We need the top plate of an iron's thermostat, 200,000 a year. It carries the knob shaft's threaded bush and stops the shaft at both ends of its turn.

Datum: rivet axis and the plate's underside.
- Below: a ceramic spacer, 13.5 mm across. Through it: a rivet neck, 7.0 mm, knurled, which must keep the plate from turning; the rivet's 10 mm head clamps from above.
- At 21.5 mm: the bush, 8.5 mm, knurled, pressed in from below with a 10 mm flange. An 11 mm wave spring sits round it on top.
- The shaft's stop lug is 4 mm wide and reaches 13.5 mm from the shaft axis. It sweeps 5.6 to 6.8 mm above the datum and climbs 0.9 mm with the turn. The shaft is screwed in until its flat stands right, so the lug may lie up to 0.5 mm higher or lower than this. Leave at least 280° of turn, centred on the side towards the rivet. The rest of the collar stays within 8 mm.

Loads: 50 N down on the shaft, 1 N m against either stop. Damp air, up to 250 °C.

The 50 N push acts 14.75 mm outside the spacer's edge. On a plate 14 mm wide, 1 mm steel would see 316 MPa and yield; 2 mm sees 79 MPa. So it is 2 mm DC01, pierced, bent and cut off in a progressive die, then nickel plated against damp.

The holes are 6.9 and 8.4 mm, 0.1 mm under their knurls. The stop is a tab bent up from the same strip, 5 mm wide, with its inner face 11.7 mm from the shaft axis. Lug and tab together take 43° out of the circle and leave 317°. The tab stands 9 mm above the datum, and its sides are straight up to 8 mm. The lug's top reaches 8.2 mm at most, so at least 1 mm of its 1.2 mm thickness bears on them. The tab's inner bend radius is 1 mm.

The weak place is the tab's foot. With the lug at its highest, its 85 N twists the 5 × 2 mm section to about 107 MPa in shear, past the 81 MPa at which the softest DC01 starts to yield. Cold work in the bend raises that limit, but by an unknown amount, so it can't be counted on. The tab must be widened to 8 mm: the shear then falls to about 59 MPa, and 304° of turn are left. The stop still needs a torque test.

The part in CadQuery (millimetres):

```python
"""Bracket."""

import cadquery as cq

shaft_x = 21.5
stack_d, corner_r = 14, 1.2
neck_d = 7
knurl_grip = 0.1
bracket_t, bracket_len, bracket_bend_r = 2, 32, 1
tab_x, tab_w, tab_h = 33.2, 5, 7
bush_d = 8.5

plate = (
    cq.Workplane("XY")
    .box(bracket_len, stack_d, bracket_t, centered=(False, True, False))
    .edges("|Z and >X")
    .fillet(corner_r)
    .union(cq.Workplane("XY").circle(stack_d / 2).extrude(bracket_t))
    .cut(cq.Workplane("XY").circle((neck_d - knurl_grip) / 2).extrude(bracket_t))
    .cut(cq.Workplane("XY").center(shaft_x, 0).circle((bush_d - knurl_grip) / 2).extrude(bracket_t))
)

bend_x, bend_z = tab_x - bracket_bend_r, bracket_t + bracket_bend_r
tab = (
    cq.Workplane("XZ")
    .moveTo(bracket_len, 0)
    .lineTo(bend_x, 0)
    .tangentArcPoint((tab_x + bracket_t, bend_z), relative=False)
    .lineTo(tab_x + bracket_t, bracket_t + tab_h)
    .lineTo(tab_x, bracket_t + tab_h)
    .lineTo(tab_x, bend_z)
    .tangentArcPoint((bend_x, bracket_t), relative=False)
    .lineTo(bracket_len, bracket_t)
    .close()
    .extrude(tab_w / 2, both=True)
    .faces(">Z")
    .edges("|X")
    .fillet(bracket_t / 2)
)

result = plate.union(tab)
```
